The feed trough in front of a cow ends in a cut sheet edge, just where her neck and chest press. Give that edge a safe, strong border. The trough is 2 mm stainless sheet; its two side walls have outer faces 307.6 mm apart, each 153.8 mm from the middle, which is the datum. The sides will be cut to suit your section, and a cap to suit closes each end. The border may stand out up to 20 mm past each side. The drive behind the trough yields at about 1,850 N, so take that as her push on it. Saliva, feed and daily washing. We build 1,000 a year.

A tube along the edge turns a cut of 2 mm into a round that she can lean on, and it is also the beam between the side walls. I choose 304 stainless, 33.7 x 2 mm. With 1,850 N in the middle of 307.6 mm, the bending stress is 1,850 x 307.6 / 4 / 1,491 = 95 N/mm², with no help counted from the sheet welded along it.

The tube is 331.6 mm long, 12 mm past each side, which leaves room for a weld round it on the outside. The ends are sawn square for the caps. It needs no bending and no drilling.

The part in FreeCAD (millimetres):

```python
"""Trough lip."""

import FreeCAD as App
import Part
from FreeCAD import Vector

RAIL_D = 33.7
RAIL_WALL = 2
MANGER_W = 350
MANGER_TUBE_D = 42.4
PAN_W = MANGER_W - MANGER_TUBE_D
LIP_L = PAN_W + 24


def round_tube(start, direction, d, wall, length):
    outside = Part.makeCylinder(d / 2, length, start, direction)
    bore = Part.makeCylinder(d / 2 - wall, length, start, direction)
    return outside.cut(bore)


result = round_tube(Vector(0, -LIP_L / 2, 0), Vector(0, 1, 0), RAIL_D, RAIL_WALL, LIP_L)
Part.show(result)
```
